- Middle tier of a servo case, 40.5 x 20.2 mm: motor and sensor hang below it, gears stand on it.
- Datum: case middle, z from its lower rim. Metal shell below, with a room 17.6 mm wide from x -3.5 to 14.1, and 12 mm wide from there to x 17.8. Gear cover above z 6.2, inside 38.3 x 18 mm.
- Four 2 mm screws pass at x ±17.8, y ±7.45.
- Motor at x -9.58: face z 0.4, 5 mm boss, two M1.6 threads at y ±5.5, pinion 3.5 mm across up to z 4.7.
- 2 mm gear pin at x -10.15, from z 6.2 up, about 25 N. Round it turns a hub of 7.8 mm bore, z 4.85 to 9.6.
- 5 mm bush at x -1.15, z 1.2 to 2.95. A 14.5 mm wheel turns above it at z 3.3, driven by the motor pinion.
- Bearing, 6 mm bore, at x 10.1, z 4.7 to 7.2, 213 N.
- Sensor, 10 mm square, below z 1.2 at x 10.1, with a 4 mm neck upward.
- 100,000 yearly.

Everything here must stand true to one set of axes, so one moulding holds it all. PA6-GF30 gives the stiffness, and one mould sets every centre distance at the lower ends of the axes.

- The floor is 1.4 mm thick, with raised seats below for the motor and bush.
- The pin stands over the motor pinion. A hood bridges that pinion, open on the side where the wheel meshes. It is 7.2 mm across, so it fits inside the 7.8 mm hub. A post on its roof holds the pin to a depth of 3.1 mm.
- The bearing rides on a hollow 5.99 mm boss, and the sensor's neck comes up through it. At 213 N with a 3.35 mm lever to the floor, the boss sees about 24 MPa at its 7 mm foot. A rib ties its foot to both side walls.
- Two ribs and a screw boss hold the sensor.
- Eight lips, 0.8 mm high, centre the gear cover, because gear pins span both parts. They are drawn with 0.01 mm play on each side, but PA6-GF30 mouldings of this length can vary by 0.05 mm or more. So the lips' faces in the mould must be cut to suit the first moulded covers, and 0.01 mm stays an aim, not a promise. Four looser tabs enter the shell.

The part in build123d (millimetres):

```python
"""Gear deck."""

import math
from collections import namedtuple
from build123d import *

LENGTH, WIDTH, CORNER_R = 40.5, 20.2, 0.6  # footprint of a standard servo tray
BOTTOM_H, SHELL_H, DECK_H = 5.5, 15, 6.2
WALL, SKIN, INSIDE_R = 1.1, 0.8, 0.4  # SKIN lies behind a bush
DRAFT, LIP_DRAFT, STEP_DRAFT = 0.5, 3, 10
SCREW_X, SCREW_Y = 17.8, 7.45
SCREW_HOLE = 2.3
POST_R = 1.9
COVER_POST_R = 2
LIP_H, LIP_T, LIP_FIT, LIP_PLAY, LEAD_IN = 0.8, 0.85, 0.01, 0.05, 0.3  # LIP_FIT is the play drawn on each side between the deck's lips and the gear cover
TAB_L, TAB_T, TAB_PLAY, TAB_XS = 2, 0.7, 0.1, (-2.4, 13)  # tabs that enter the shell
Mesh = namedtuple("Mesh", "module pinion wheel shift face backlash topped", defaults=[0])
HARD_TOPPED = 0.1  # in modules: a case-hardened pinion needs a land wide enough not to chip
MESH_0 = Mesh(0.3, 9, 47, 0.4, 1, 0.08)
MESH_1 = Mesh(0.3, 11, 49, 0.45, 1.8, 0.05)
MESH_2 = Mesh(0.4, 10, 35, 0.45, 2.4, 0.04, HARD_TOPPED)  # gear 2 to gear 3
MESH_3 = Mesh(0.5, 11, 34, 0.5, 4, 0.04, HARD_TOPPED)  # gear 3 to the output
MESH_0_OPEN = 0.03  # the motor stands this much further off, so that the fastest mesh never binds
END_PLAY = 0.15
THRUST_PLAY = 0.05
GEAR_GAP = 0.55
OUTPUT_GAP = 0.65
STAKE_H = 0.15
HAT_ROOF = 1.6
PIN_D = 2
CENTRE_PIN_L, END_PIN_L, END_PIN_PRESS = 15, 10, 0.02
BUSH_D = 5
BUSH_L = 2
BUSH_PRESS = 0.04
NOSE_H = 0.25
EDGE = 0.15  # lead-in of small turned pieces
OUTPUT_X = 10.1
CENTRE_X = OUTPUT_X - MESH_3.module * (MESH_3.pinion + MESH_3.wheel) / 2
END_X = CENTRE_X - MESH_2.module * (MESH_2.pinion + MESH_2.wheel) / 2
MOTOR_X = CENTRE_X - MESH_0.module * (MESH_0.pinion + MESH_0.wheel) / 2 - MESH_0_OPEN
BEARING_D = 6
BEARING_W = 2.5
JOURNAL_PLAY = 0.01
COLLAR_D = 7
HUB_L = 2.5
RELIEF_H = 1.1
SHELL_INSET = 0.1
SHELL_WALL = 1.2
PRY_W, PRY_H, PRY_IN, SEAM = 1.6, 0.3, 0.5, 0.1
FLOOR_H, FLOOR_T, MOTOR_SEAT_H, MOTOR_FIT = 2.6, 1.4, 0.4, 0.02
HOOD_D, HOOD_WINDOW_X, HOOD_ROOF_H, HOOD_ROOF_T = 7.2, 1, 5.3, 2  # bridges the motor pinion
PIN_POST_D, PIN_POST_FLAT = 4.2, 1.65  # wheel 1 drops straight past the flat
RIB_T = 0.9
DECK_RIB_H = 1.5
POCKET_RIB_H = 2.3
SIDE_LIP_L, SIDE_LIP_PITCH = 1.8, 14.7
SHOULDER_H = 8.9
SOFT_R = 0.2
MOTOR_BOSS_D = 5
MOTOR_BOSS_H = 1
MOTOR_SCREW_Y = 5.5
MOTOR_SCREW_HOLE = 1.8
POT_W = 10
POT_H = 4.5
POT_BUSH_D = 4
POT_PLAY = 0.05
POT_BOSS_D, POT_PILOT, POT_PILOT_L, POT_NIP = 3.6, 1.5, 4.6, 0.1  # the boss ends POT_NIP short, so the screw's head clamps the case
CASE_SCREW = (2, 30, 3.3, 1.5)
Z_BOTTOM = CASE_SCREW[3] - RELIEF_H
Z_SHELL = Z_BOTTOM + BOTTOM_H
Z_DECK = Z_SHELL + SHELL_H
Z_MOTOR = Z_DECK + MOTOR_SEAT_H
Z_LOWER_BUSH = Z_MOTOR + SKIN
Z_GEAR_1 = Z_LOWER_BUSH + BUSH_L + END_PLAY - THRUST_PLAY
Z_GEAR_2 = Z_GEAR_1 + MESH_0.face + GEAR_GAP
Z_GEAR_3 = Z_GEAR_2 + MESH_1.face + GEAR_GAP
Z_OUTPUT = Z_GEAR_3 - HUB_L
Z_HAT = Z_GEAR_3 + MESH_3.face
Z_WHEEL_3 = Z_HAT + OUTPUT_GAP
Z_TRAIN_TOP = Z_WHEEL_3 + MESH_2.face
Z_PIN_TOP = Z_LOWER_BUSH + CENTRE_PIN_L
Z_END_PIN = Z_PIN_TOP - END_PIN_L
PINION_2_L = Z_TRAIN_TOP - Z_HAT + HAT_ROOF + STAKE_H
ROOM_L, ROOM_W = LENGTH - 2 * WALL, WIDTH - 2 * WALL
SHELL_ROOM_W = WIDTH - 2 * (SHELL_INSET + SHELL_WALL)
END_LIP_W = 2 * (SCREW_Y - COVER_POST_R + SHOULDER_H * math.tan(math.radians(DRAFT)) - LIP_FIT)  # between the cover's posts, at its rim
POT_SCREW_X = OUTPUT_X - (POT_W + POT_BOSS_D) / 2 - POT_PLAY
STAND = (Align.CENTER, Align.CENTER, Align.MIN)
HANG = (Align.CENTER, Align.CENTER, Align.MAX)


def up(z):
    return Plane.XY.offset(z)


def down(z):
    return Plane((0, 0, z), x_dir=(1, 0, 0), z_dir=(0, 0, -1))


def corner_blocks(plane, height, x, y, radius, angle):
    """Four drafted blocks that fill the corners of the case beyond x and y, each rounded toward the middle."""
    with BuildPart() as blocks:
        with BuildSketch(plane) as plan:
            with Locations((x, y)):
                Rectangle(WIDTH / 2, WIDTH / 2, align=(Align.MIN, Align.MIN))
            fillet(plan.vertices().sort_by_distance((0, 0))[0], radius)
        extrude(amount=height)
        draft(blocks.faces().filter_by(Plane.XY, reverse=True), plane, angle)
        mirror(about=Plane.XZ)
        mirror(about=Plane.YZ)
    return blocks.part


def corner_posts(plane, height, reach=POST_R, angle=DRAFT):
    return corner_blocks(plane, height, SCREW_X - reach, SCREW_Y - reach, reach, angle)


def screw_places():
    return GridLocations(2 * SCREW_X, 2 * SCREW_Y, 2, 2)


def shell_tabs(plane):
    """Four tabs that locate a moulding in the shell's board room."""
    outer_y = SHELL_ROOM_W / 2 - TAB_PLAY
    with BuildPart() as tabs:
        with BuildSketch(plane):
            with Locations(*[(x, side * (outer_y - TAB_T / 2)) for x in TAB_XS for side in (-1, 1)]):
                Rectangle(TAB_L, TAB_T)
        extrude(amount=LIP_H, taper=LIP_DRAFT)
        chamfer(tabs.edges().group_by(Axis(plane.origin, plane.z_dir))[-1], EDGE)
    return tabs.part


def cover_lips(plane, grown=0):
    """The deck's lips: one across each end, between the gear cover's posts, and three along each side."""
    with BuildSketch(plane) as lips:
        with GridLocations(ROOM_L - LIP_T - 2 * LIP_FIT, 0, 2, 1):
            Rectangle(LIP_T + 2 * grown, END_LIP_W + 2 * grown)
        with GridLocations(SIDE_LIP_PITCH, ROOM_W - LIP_T - 2 * LIP_FIT, 3, 2):
            Rectangle(SIDE_LIP_L + 4 * grown, LIP_T + 2 * grown)
    return lips.sketch


def tab_pillars(plane):
    """The thickenings of the side walls on which those tabs stand."""
    with BuildSketch(plane) as pillars:
        with Locations(*[(x, side * (SHELL_ROOM_W / 2 - TAB_PLAY)) for x in TAB_XS for side in (-1, 1)]):
            Rectangle(TAB_L + 2 * LIP_PLAY, 2 * (TAB_T + LIP_PLAY))
    return pillars.sketch


def hood_room():
    """The room for the motor's boss and pinion, open toward gear 1; its core comes up through the floor."""
    with BuildPart() as room:
        with BuildSketch(up(0)):
            with Locations((MOTOR_X, 0)):
                Circle((MOTOR_BOSS_D + MOTOR_FIT) / 2)
        extrude(amount=MOTOR_SEAT_H + MOTOR_BOSS_H)
        extrude(room.faces().sort_by(Axis.Z)[-1], amount=HOOD_ROOF_H - MOTOR_SEAT_H - MOTOR_BOSS_H, taper=DRAFT)
    return room.part


under = FLOOR_H - FLOOR_T
post_h = Z_TRAIN_TOP - PINION_2_L - END_PLAY - Z_DECK
bush_h = Z_LOWER_BUSH + BUSH_L - NOSE_H - Z_DECK
shoulder_h = Z_OUTPUT - Z_DECK
wall_in = DECK_H * math.tan(math.radians(DRAFT))
with BuildPart() as deck:
    with BuildSketch(down(DECK_H)):
        RectangleRounded(LENGTH, WIDTH, CORNER_R)
    extrude(amount=DECK_H, taper=DRAFT)
    chamfer(deck.edges().group_by(Axis.Z)[-1], SEAM)
    with BuildPart(mode=Mode.SUBTRACT) as upper_room:
        with BuildSketch(down(DECK_H)):
            Rectangle(ROOM_L, ROOM_W)
        extrude(amount=DECK_H - FLOOR_H, taper=DRAFT)
        fillet(upper_room.edges().group_by(Axis.Z)[0], INSIDE_R)
        add(corner_posts(up(FLOOR_H), DECK_H), mode=Mode.SUBTRACT)
    with BuildPart(mode=Mode.SUBTRACT) as lower_room:
        with BuildSketch(up(0)):
            Rectangle(ROOM_L - 2 * wall_in, ROOM_W - 2 * wall_in)
        extrude(amount=under, taper=DRAFT)
        fillet(lower_room.edges().group_by(Axis.Z)[-1], INSIDE_R)
        add(corner_posts(down(under), DECK_H), mode=Mode.SUBTRACT)
    with BuildSketch(up(0)):
        with screw_places():
            Circle(SCREW_HOLE / 2)
    extrude(amount=DECK_H, taper=DRAFT, mode=Mode.SUBTRACT)
    with BuildSketch(up(0)):
        with Locations((-LENGTH / 2, 0)):
            Rectangle(2 * PRY_IN, PRY_W)
    extrude(amount=PRY_H, taper=STEP_DRAFT, mode=Mode.SUBTRACT)

    # lips into the gear cover above, tabs into the shell below
    extrude(cover_lips(up(FLOOR_H), SOFT_R), amount=DECK_H - FLOOR_H, taper=DRAFT)
    extrude(cover_lips(up(DECK_H)), amount=LIP_H, taper=DRAFT)
    chamfer(deck.edges().group_by(Axis.Z)[-1], LEAD_IN)
    extrude(tab_pillars(down(under)), amount=under, taper=DRAFT)
    add(shell_tabs(down(0)))

    # underside: seats for the motor, the centre bush and the potentiometer
    with BuildSketch(down(under)):
        with Locations((MOTOR_X, 0)):
            Circle(HOOD_D / 2)
            with GridLocations(0, 2 * MOTOR_SCREW_Y, 1, 2):
                Circle(MOTOR_SCREW_HOLE / 2 + RIB_T - LIP_PLAY)
        with Locations((CENTRE_X, 0)):
            Circle(BUSH_D / 2 + RIB_T)
    extrude(amount=under - MOTOR_SEAT_H, taper=DRAFT)
    with BuildSketch(down(under)):
        with Locations((OUTPUT_X, 0)):
            with GridLocations(0, POT_W + RIB_T + 2 * POT_PLAY, 1, 2):
                Rectangle(POT_W, RIB_T)
    extrude(amount=POCKET_RIB_H, taper=DRAFT)
    with BuildSketch(down(under)):
        with Locations((POT_SCREW_X, 0)):
            Circle(POT_BOSS_D / 2)
    extrude(amount=POT_H - POT_NIP, taper=DRAFT)
    with BuildSketch(up(under - POT_H)):
        with Locations((POT_SCREW_X, 0)):
            Circle(POT_PILOT / 2)
    extrude(amount=POT_PILOT_L, taper=DRAFT, mode=Mode.SUBTRACT)

    # hollow boss for the lower bearing, ribbed to both walls
    with BuildSketch(up(FLOOR_H)):
        with Locations((OUTPUT_X, 0)):
            Rectangle(RIB_T, ROOM_W + WALL)
    extrude(amount=DECK_RIB_H, taper=DRAFT)
    with BuildSketch(up(FLOOR_H)):
        with Locations((OUTPUT_X, 0)):
            Circle(COLLAR_D / 2)
    extrude(amount=shoulder_h - FLOOR_H, taper=DRAFT)
    with Locations((OUTPUT_X, 0, shoulder_h)):
        Cylinder((BEARING_D - JOURNAL_PLAY) / 2, BEARING_W, align=STAND)
    chamfer(deck.edges().group_by(Axis.Z)[-1], LEAD_IN)
    with BuildSketch(up(under)):
        with Locations((OUTPUT_X, 0)):
            Circle(POT_BUSH_D / 2 + POT_PLAY)
    extrude(amount=shoulder_h + BEARING_W - under, taper=DRAFT, mode=Mode.SUBTRACT)

    # hood over the motor pinion, with the post of the end pin
    for across, flat, base, top in ((HOOD_D, HOOD_WINDOW_X, FLOOR_H, HOOD_ROOF_H + HOOD_ROOF_T), (PIN_POST_D, PIN_POST_FLAT, HOOD_ROOF_H, post_h)):
        with BuildSketch(up(base)):
            with Locations((END_X, 0)):
                Circle(across / 2)
            with Locations((END_X + flat, 0)):
                Rectangle(across, across, align=(Align.MIN, Align.CENTER), mode=Mode.SUBTRACT)
        extrude(amount=top - base, taper=DRAFT)
    add(hood_room(), mode=Mode.SUBTRACT)
    with Locations((END_X, 0, Z_END_PIN - Z_DECK)):
        Cylinder((PIN_D - END_PIN_PRESS) / 2, END_PIN_L, align=STAND, mode=Mode.SUBTRACT)
    with Locations((END_X, 0, post_h)):
        Cone(PIN_D / 2 - EDGE, PIN_D / 2 + EDGE, 2 * LEAD_IN, align=HANG, mode=Mode.SUBTRACT)

    # raised seat of the centre pin's lower bush
    with BuildSketch(up(FLOOR_H)):
        with Locations((CENTRE_X, 0)):
            Circle(BUSH_D / 2 + WALL)
    extrude(amount=bush_h - FLOOR_H, taper=DRAFT)
    with Locations((CENTRE_X, 0, bush_h)):
        Cylinder((BUSH_D - BUSH_PRESS) / 2, BUSH_L - NOSE_H, align=HANG, mode=Mode.SUBTRACT)
        Cone(BUSH_D / 2 - EDGE, BUSH_D / 2 + EDGE, LEAD_IN, align=HANG, mode=Mode.SUBTRACT)
    with Locations((OUTPUT_X, 0, under)):
        Cone(POT_BUSH_D / 2 + LEAD_IN, POT_BUSH_D / 2, LEAD_IN, align=STAND, mode=Mode.SUBTRACT)
    with Locations((MOTOR_X, 0, MOTOR_SEAT_H)):
        Cone(MOTOR_BOSS_D / 2 + LEAD_IN, MOTOR_BOSS_D / 2, LEAD_IN, align=STAND, mode=Mode.SUBTRACT)
        with GridLocations(0, 2 * MOTOR_SCREW_Y, 1, 2):
            Cylinder(MOTOR_SCREW_HOLE / 2, FLOOR_H - MOTOR_SEAT_H, align=STAND, mode=Mode.SUBTRACT)

result = deck.part
```
